A 160 g battery pack, 56 × 69 × 19 mm, lies in an open cradle inside a classroom robot and must stay there when the robot is bumped or carried upside down; allow ten times its weight, 16 N upward. Beside the pack stand two round posts, 10 across and 82 apart, with M3 threads in their tops, which are 3.4 mm higher than the pack. A foam pad, 18 × 60 and 5 thick, goes between pack and this part, which comes off when the battery is changed.

The posts stand higher than the pack, so the part can be a straight flat bar with no bends. It is laser-cut from 2 mm 5052 aluminium, 20 wide and 94 long. That covers both post tops with 1 mm over at each end, and gives the 18 mm foam a full backing.

With 16 N in the middle of the 82 span, the moment is 16 × 82 / 4 = 328 N mm. On a section of 13.3 mm³ that is 25 MPa, far below yield, and the bar bends by only 0.2 mm. The foam, squeezed from 5 to 3.4, keeps pressing on the pack.

The two holes are 3.6 for M3, to allow for the printed posts' spacing. Corners are R3, since leads and fingers pass close by.

The model, in FreeCAD:

```python
"""Battery strap."""

import FreeCAD as App
import Part
from FreeCAD import Vector

SHEET = 2  # sheet metal
M3_LOOSE = 3.6  # where cut sheet meets another piece
BRACKET_CORNER = 3
CRADLE_POST_D = 10
CRADLE_POSTS = 82
STRAP_W = 20

length = CRADLE_POSTS + CRADLE_POST_D + 2
strap = Part.makeBox(STRAP_W, length, SHEET, Vector(-STRAP_W / 2, -length / 2, 0))
corners = [
    e
    for e in strap.Edges
    if abs(e.Vertexes[0].Z - e.Vertexes[-1].Z) > SHEET / 2
]
strap = strap.makeFillet(BRACKET_CORNER, corners)

for y in (-CRADLE_POSTS / 2, CRADLE_POSTS / 2):
    strap = strap.cut(Part.makeCylinder(M3_LOOSE / 2, SHEET + 2, Vector(0, y, -1)))

result = strap
Part.show(result)
```
